- Rear half of a lifting handle's case; it protects electronics from dust and knocks. The lifted load passes through steel parts inside it and never through the case.
- Datum: the rope's axis, with z up from the case's underside. The front half meets it at y = 0, 130 mm wide and 129 mm high, with 10 mm corners.
- A lid lies at z = 129 mm, with M4 screws at x = ±50, y = 35 mm.
- Through the floor: a 41 mm grip flange on the axis, a 5 mm sensor at x = −25 mm, and 7 mm spacers at x = ±19.1, y = 19.1 mm. The spacers are 4 mm long, between a 66 mm collar below the floor and a steel plate above it, 98 mm in x and 66 mm in y, both centred on the axis. They must stay the only clamped parts.
- Through the top: two 8 mm hexagon pillars at x = ±36 mm, and between them a 56 mm steel flange on the axis.
- Circuit board: rear face at y = 40 mm, M3 screws on 80 x 60 mm, centred at z = 65 mm.
- An M16 socket in the left side (x = −65 mm), at y = 14, z = 89 mm.
- 150 a year.

A closed, knock-resistant shape with bosses suits moulded PC-ABS. At 150 a year the tool must be simple, so it is aluminium without slides. Everything draws along y, the walls with 1° of draft but the floor's inner face with 0.5°, and the holes across the pull are drilled afterwards.

The wall is 3.5 mm. The steel plate reaches y = 33 mm, where 1° of draft would lift the floor's inner face to 4.08 mm, and the plate would pinch the plastic by 0.08 mm. At 0.5° the floor stands at 3.79 mm there, which leaves 0.2 mm free. At the spacers it reaches 3.7 mm, so the 4 mm spacers stand proud of it. Toward the back the floor thins to 3.2 mm. The plate reaches as far over the front half, whose designer is asked for the same 0.5°.

The case is 50 mm deep, which leaves 6.5 mm behind the board. Four 8 mm bosses take M3 inserts. Grip, sensor and pillars pass through half-round notches in the rim, which the tool forms without slides.

A lip 2 mm high overlaps the front half against dust. Under the lid's screws the roof is 2 mm thicker, for M4 inserts. Draft lowers the roof there by 0.6 mm, and the inserts' 0.55 mm heads make that up. The lid reaches y = 44 mm, but the roof falls away beneath it and leaves a slit of 1 mm at the rear of the pillars' notch. Left open, it would let dust in. Along the lid's edge the gap is 1.9 mm at the rear and up to 3.2 mm at the sides (x = ±61 mm), so a 5 mm bead of neutral-cure silicone seals that edge to this half once the lid's screws are in. The bead runs on round the front half, whose roof falls away too. It is cut whenever the case is opened, and laid anew.

The model, in FreeCAD:

```python
"""Back shell."""

import math
import FreeCAD as App
import Part
from FreeCAD import Vector

BOARD_HOLES = [(x, y) for x in (-40, 40) for y in (-30, 30)]
CASE_W = 130
CASE_H = 129
CASE_BACK = 50
CASE_EDGE = 10
CASE_WALL = 3.5
CASE_DRAFT = 1
LIP_H = 2
CASE_SLOPE = math.tan(math.radians(CASE_DRAFT))
FLOOR_SLOPE = math.tan(math.radians(CASE_DRAFT / 2))  # of the floor's inner face, which so stays clear of the steel plate
SOCKET_AT = (14, 89)
PANEL_HOLE = 16.2
LID_SCREWS = [(x, y) for x in (-50, 50) for y in (-35, 35)]
INSERT_D = 5.6
INSERT_PAD = 2
HANDLE_BOARD_Y, HANDLE_BOARD_Z = 40, 65
COLLAR_CIRCLE = 54
GRIP_FLANGE_D = 41
CELL_PILLARS = [(-36, 0), (36, 0)]
EYE_AT = (-25, 0)
EYE_D = 5
Y = Vector(0, 1, 0)
Z = Vector(0, 0, 1)


def drill(shape, holes):
    for at, along, d, depth in holes:
        r = d / 2
        bore = Part.makeCylinder(r, depth, at, along)
        tip = Part.makeCone(r, 0, 0.6 * r, at + along * depth, along)
        shape = shape.cut(bore.fuse(tip))
    return shape


def polar(r, angle):
    return r * math.cos(math.radians(angle)), r * math.sin(math.radians(angle))


def bolt_circle(d, count, start=0):
    return [polar(d / 2, start + 360 * k / count) for k in range(count)]


def rounded_rectangle(x, y, z, width, height, radius):
    """A wire square to the Y axis, centred on (x, y, z)."""
    arcs = []
    for k, (sx, sz) in enumerate(((1, 1), (-1, 1), (-1, -1), (1, -1))):
        cx = x + sx * (width / 2 - radius)
        cz = z + sz * (height / 2 - radius)
        turns = [polar(radius, 90 * k + a) for a in (0, 45, 90)]
        arcs.append([Vector(cx + dx, y, cz + dz) for dx, dz in turns])
    edges = []
    for arc, following in zip(arcs, arcs[1:] + arcs[:1]):
        edges.append(Part.Arc(*arc).toShape())
        edges.append(Part.LineSegment(arc[2], following[0]).toShape())
    return Part.Wire(edges)


COLLAR_SCREWS = bolt_circle(COLLAR_CIRCLE, 4, 45)


def case_body(inset):
    """Half of the case, solid, drafted from the parting plane through the rope."""
    def low(y, slope=CASE_SLOPE):
        return inset + abs(y) * slope

    back = CASE_BACK - inset
    profile = [(0, inset), (back, low(back, FLOOR_SLOPE if inset else CASE_SLOPE)),
               (back, CASE_H - low(back)), (0, CASE_H - inset)]
    points = [Vector(-CASE_W, y, z) for y, z in profile]
    body = Part.Face(Part.makePolygon(points + points[:1])).extrude(Vector(2 * CASE_W, 0, 0))
    corners = [e for e in body.Edges if abs(e.CenterOfMass.x) < 1 and e.CenterOfMass.y > 1]
    body = body.makeFillet(CASE_EDGE + 1 - inset, corners)

    points = [Vector(s * (CASE_W / 2 - low(y)), y, -1) for s, y in ((1, 0), (1, CASE_W), (-1, CASE_W), (-1, 0))]
    plan = Part.Face(Part.makePolygon(points + points[:1])).extrude(Vector(0, 0, CASE_H + 2))
    body = body.common(plan)
    sides = [e for e in body.Edges if abs(e.CenterOfMass.x) > 1 and e.CenterOfMass.y > 1]
    return body.makeFillet(CASE_EDGE - inset, sides)


def case_rim(outer, inner):
    solids = []
    for inset in (outer, inner):
        wire = rounded_rectangle(0, 0, CASE_H / 2, CASE_W - 2 * inset, CASE_H - 2 * inset, CASE_EDGE - inset)
        solids.append(Part.Face(wire).extrude(Vector(0, -LIP_H, 0)))
    return solids[0].cut(solids[1])


BACK_NOTCHES = [  # x, z, d
    (0, 0, GRIP_FLANGE_D + 2),
    (EYE_AT[0], 0, EYE_D + 4),
    (0, CASE_H, 2 * CELL_PILLARS[1][0] + 11),
]


def case_openings(shape, notches):
    """Half rounds in a shell's rim, over the collar and under the lid, whose edge is sealed with silicone"""
    for x, z, d in notches:
        shape = shape.cut(Part.makeCylinder(d / 2, 4 * CASE_WALL, Vector(x, 0, z - 2 * CASE_WALL)))
    return shape


def insert_pads():
    """They thicken the top wall round the lid's inserts, and run on to the back wall so that they draw"""
    length = 35
    grow = length * CASE_SLOPE
    pads = []
    for x, y in (p for p in LID_SCREWS if p[1] > 0):
        start = y - INSERT_D
        z = CASE_H - CASE_WALL - y * CASE_SLOPE
        near = rounded_rectangle(x, start, z, 2 * INSERT_D, 2 * INSERT_PAD, 1)
        far = rounded_rectangle(x, start + length, z, 2 * INSERT_D + 2 * grow, 2 * INSERT_PAD + 2 * grow, 1 + grow)
        pads.append(Part.makeLoft([near, far], True, True))
    body = case_body(1)
    return [pad.common(body) for pad in pads]


def wall_holes():
    """For the lid's inserts above and the collar's spacers below."""
    return [(Vector(x, y, z), inward, d, 8)
            for places, z, inward, d in ((LID_SCREWS, CASE_H, Z * -1, INSERT_D), (COLLAR_SCREWS, 0, Z, 7.2))
            for x, y in places if y > 0]


SOCKET_WAY = Vector(*polar(1, 180 - CASE_DRAFT), 0)
SOCKET_POINT = Vector(SOCKET_AT[0] * CASE_SLOPE - CASE_W / 2, *SOCKET_AT)
BACK_SHELL_HOLES = [*wall_holes(), (SOCKET_POINT, SOCKET_WAY * -1, PANEL_HOLE, CASE_WALL + 1)]

part = case_body(0).cut(case_body(CASE_WALL))
part = part.fuse(case_rim(CASE_WALL / 2 + 0.1, CASE_WALL - 0.1))

# bosses for the board
boss_h = CASE_BACK - 1 - HANDLE_BOARD_Y
for x, z in BOARD_HOLES:
    part = part.fuse(Part.makeCone(4, 4 + boss_h * CASE_SLOPE, boss_h, Vector(x, HANDLE_BOARD_Y, HANDLE_BOARD_Z + z), Y))
part = part.removeSplitter()
boss_feet = [e for e in part.Edges
             if len(e.Vertexes) == 1 and abs(e.CenterOfMass.y - CASE_BACK + CASE_WALL) < 0.1]
part = part.makeFillet(1, boss_feet)

for pad in insert_pads():
    part = part.fuse(pad)
part = part.removeSplitter()
part = case_openings(part, BACK_NOTCHES)
board_holes = [(Vector(x, HANDLE_BOARD_Y, HANDLE_BOARD_Z + z), Y, 4, 6) for x, z in BOARD_HOLES]
part = drill(part, board_holes + BACK_SHELL_HOLES)

result = part.removeSplitter()
Part.show(result)
```
